- Closes a toy's gearbox from above, steadies its upright shafts and holds the motor down, also in falls.
- Datum: floor under the cam gear's axis, x forward, mm.
- Fixed posts for 2.3 x 6 tapping screws, tops at z 25.5: (21, 0), (−33, ±14), (−56, −8).
- Cam gear at (0, 0): 33 across, hub top z 34.9, then a 3.4 journal to z 37.5.
- 2 mm shafts on y 0: idler at x −20, top z 37; long shaft at x −26.65, top z 37, which needs a stop 0.3 above it; worm wheel's shaft at x −34.15, top z 33, with the wheel's top at z 29.6. The long shaft turns; the other two are fixed at the foot, and their gears turn on them.
- Motor, 17 g: x −41.2 to −66.2, centred on y 6.5, 20.1 wide, flat top at z 35.2, wires at the rear.
- Eight levers pass under the edge beside the cam gear, tops at z 29.8. They belong to the legs, which go in after the cover; the levers' round noses, up to z 31.4, must then slide in under the edge.
- 100,000 a year.

Two bearings, the seats of two fixed shafts and the motor clamp belong in one piece, so that the axes keep their distances. ABS moulds it stiff and true, and the long shaft and the cam gear's journal, both greased, run well enough in it at these small loads.

The roof, 1.5 mm thick, lies at z 35.2 and so rests on the motor's flat. Its outline is a circle over the cam gear, a neck over the train and a box over the motor, open at the rear for the wires. A 1.2 mm skirt stiffens it and ends at z 31.8, 2 mm above the levers. Their noses clear it by at least 0.4 mm as they slide in, so it can't be made deeper.

The worm wheel's shaft is short, so a boss hangs down to z 29.9. It holds the top 3.1 mm of the shaft and keeps the wheel from climbing. The long shaft gets a blind bore with its floor at z 37.3.

The posts end nearly 10 mm below the roof. Four cups reach down to them, with 1.3 mm under the screw heads, which leaves 4.7 mm of thread.

The model, in FreeCAD:

```python
"""Gear cover."""

import math
import FreeCAD as App
import Part
from FreeCAD import Vector

WALL = 1.5
DRAFT = 0.6
CORNER_R, PLAN_R = WALL / 2, 1  # inside corners of walls, level and upright
ROOT_R = 0.4
PLAY, END_PLAY = 0.1, 0.3  # between parts that lie side by side, and over the worm wheel and the long shaft
LEAD = 0.3  # lead-in chamfers
RUNNING_D = 2.12
MODULE = 0.5
SHORT_TEETH, LOW_TEETH, HIGH_TEETH, CAM_TEETH = 16, 14, 10, 64
HIGH_SHIFT = 0.3  # profile shift of the ten-tooth gear
WORM_D, WORM_L, WORM_OFF = 5, 9, 2.5  # pitch diameter, length, and distance from the motor's face
IDLER_X = -MODULE * (CAM_TEETH + SHORT_TEETH) / 2
LONG_X = IDLER_X - MODULE * ((SHORT_TEETH + HIGH_TEETH) / 2 + HIGH_SHIFT)
WHEEL_X = LONG_X - MODULE * (LOW_TEETH + SHORT_TEETH) / 2  # the worm wheel
SHORT_H = 4
SPIGOT_D = 3.4
COVER_Z = 35.2  # underside of the gear cover
WHEEL_Z = 25.6
SHAFT_TOP = 37
LONG_STOP = SHAFT_TOP + END_PLAY  # the floor of the cover's blind bore stops the long shaft, and keeps the upper gear's gate mark 0.5 off the cover
MOTOR_D = 20.1
MOTOR_X = WHEEL_X - WORM_OFF - WORM_L / 2
MOTOR_Y = (MODULE * SHORT_TEETH + WORM_D) / 2
COVER_R, COVER_NECK, COVER_REAR, COVER_SKIRT, SKIRT_WALL = 19, 11.5, -62, 3.4, 1.2  # the legs' noses pass under its skirt
COVER_SCREWS = [(21, 0), (-33, 14), (-33, -14), (-56, -8)]
COVER_SEAT = 25.5  # where its cups stand on the chassis's posts
BLIND = 0.8  # thickness of the blind bore's floor, over the long shaft
SMALL_SCREW = (2.3, 6)
CLAMPED = 1.3  # under a small screw's head, which leaves two diameters of thread


def tan(degrees):
    return math.tan(math.radians(degrees))


def rounded_rectangle(x0, x1, y0, y1, r, z):
    """A level wire with round corners."""
    up = Vector(0, 0, 1)
    return Part.Wire([
        Part.makeLine(Vector(x0 + r, y0, z), Vector(x1 - r, y0, z)),
        Part.makeCircle(r, Vector(x1 - r, y0 + r, z), up, 270, 360),
        Part.makeLine(Vector(x1, y0 + r, z), Vector(x1, y1 - r, z)),
        Part.makeCircle(r, Vector(x1 - r, y1 - r, z), up, 0, 90),
        Part.makeLine(Vector(x1 - r, y1, z), Vector(x0 + r, y1, z)),
        Part.makeCircle(r, Vector(x0 + r, y1 - r, z), up, 90, 180),
        Part.makeLine(Vector(x0, y1 - r, z), Vector(x0, y0 + r, z)),
        Part.makeCircle(r, Vector(x0 + r, y0 + r, z), up, 180, 270),
    ])


def pad(xs, ys, root, tip, corner, draft=DRAFT):
    """A drafted block from height root to height tip, where it has its sizes."""
    grow = abs(tip - root) * tan(draft)
    wide = rounded_rectangle(xs[0] - grow, xs[1] + grow, ys[0] - grow, ys[1] + grow, corner + grow, root)
    narrow = rounded_rectangle(xs[0], xs[1], ys[0], ys[1], corner, tip)
    return Part.makeLoft([wide, narrow], True, True)


def about(middle, width):
    return middle - width / 2, middle + width / 2


def turned(outline, x=0, y=0):
    """A solid of revolution about an upright axis, from points (radius, height)."""
    points = [Vector(x - r, y, z) for r, z in outline]
    face = Part.Face(Part.makePolygon(points + points[:1]))
    return face.revolve(Vector(x, y, 0), Vector(0, 0, 1), 360)


def post(x, y, d, root, tip, draft=DRAFT):
    """A drafted round post from height root to height tip, where it has its diameter."""
    return turned([(0, root), (d / 2 + abs(tip - root) * tan(draft), root), (d / 2, tip), (0, tip)], x, y)


def bore(x, y, d, mouth, floor):
    """The pin that forms a hole of diameter d, with a lead-in at its mouth."""
    way, r = math.copysign(1, floor - mouth), d / 2
    return turned([(0, mouth), (r + LEAD, mouth), (r, mouth + way * LEAD), (r, floor), (0, floor)], x, y)


def housed(block):
    """The block that forms the room under a roof, with its upper rim rounded."""
    height = max(v.Z for v in block.Vertexes)
    return block.makeFillet(CORNER_R, [e for e in block.Edges if e.CenterOfMass.z > height - 0.001])


def cover_form(inset, root, tip, open_end=0):
    """The gear cover's outline, drafted: round over the cam gear, a neck over the train, a box over the motor."""
    neck_x, neck_y, r = MOTOR_X - SKIRT_WALL + inset, COVER_NECK - inset, COVER_R - inset
    box_x = MOTOR_X + 2.8 - inset
    box_ys = about(MOTOR_Y, MOTOR_D + 5.6 - 2 * inset)
    neck = pad((neck_x, 0), (-neck_y, neck_y), root, tip, PLAN_R + SKIRT_WALL - inset, 1)
    ends = [post(0, 0, 2 * r, root, tip, 1), pad((COVER_REAR - open_end, box_x), box_ys, root, tip, 2.4 - inset, 1)]
    form = neck.multiFuse(ends).removeSplitter()
    # the upright inside corners where the neck meets its ends
    round_x = -math.sqrt(r ** 2 - neck_y ** 2)
    corners = [(round_x, neck_y), (round_x, -neck_y), (box_x, neck_y), (neck_x, box_ys[0])]
    edges = [e for e in form.Edges
             if any(math.hypot(e.CenterOfMass.x - x, e.CenterOfMass.y - y) < 0.3 for x, y in corners)]
    return form.makeFillet(PLAN_R + inset, edges)


COVER_CUP_D = 2 * SMALL_SCREW[0] + 0.2

rim, top = COVER_Z - COVER_SKIRT, COVER_Z + WALL
bearings = [(0, SPIGOT_D + 0.15), (IDLER_X, RUNNING_D)]
boss_foot = WHEEL_Z + SHORT_H + END_PLAY  # over the worm wheel

cover = cover_form(0, top, rim)
cover = cover.cut(housed(cover_form(SKIRT_WALL, rim - 1, COVER_Z, 4)))

# boss over the worm wheel, with a rounded root
cover = cover.fuse(post(WHEEL_X, 0, 4, COVER_Z + 1, boss_foot)).removeSplitter()
boss_root = Vector(WHEEL_X, 0, COVER_Z)
cover = cover.makeFillet(ROOT_R, [e for e in cover.Edges if (e.CenterOfMass - boss_root).Length < 0.01])

# screw cups, and bosses over the bearings
cups = [post(x, y, COVER_CUP_D + 2.4, top, COVER_SEAT) for x, y in COVER_SCREWS]
cover = cover.multiFuse(cups).removeSplitter()
bosses = [post(x, 0, d + 2.3, COVER_Z + 1, SHAFT_TOP + 0.5) for x, d in bearings]
bosses.append(post(LONG_X, 0, RUNNING_D + 2.3, COVER_Z + 1, LONG_STOP + BLIND))
cover = cover.multiFuse(bosses).removeSplitter()

# screw holes
for x, y in COVER_SCREWS:
    cover = cover.cut(post(x, y, COVER_CUP_D, top + 1, COVER_SEAT + CLAMPED))
    cover = cover.cut(Part.makeCylinder(SMALL_SCREW[0] / 2 + PLAY, CLAMPED + 2, Vector(x, y, COVER_SEAT - 1)))

# shaft bores
pins = [bore(x, 0, d, COVER_Z, top + 1) for x, d in bearings]
pins += [bore(LONG_X, 0, RUNNING_D, COVER_Z, LONG_STOP), bore(WHEEL_X, 0, RUNNING_D, boss_foot, top + 1)]
for pin in pins:
    cover = cover.cut(pin)

result = cover.removeSplitter()
Part.show(result)
```
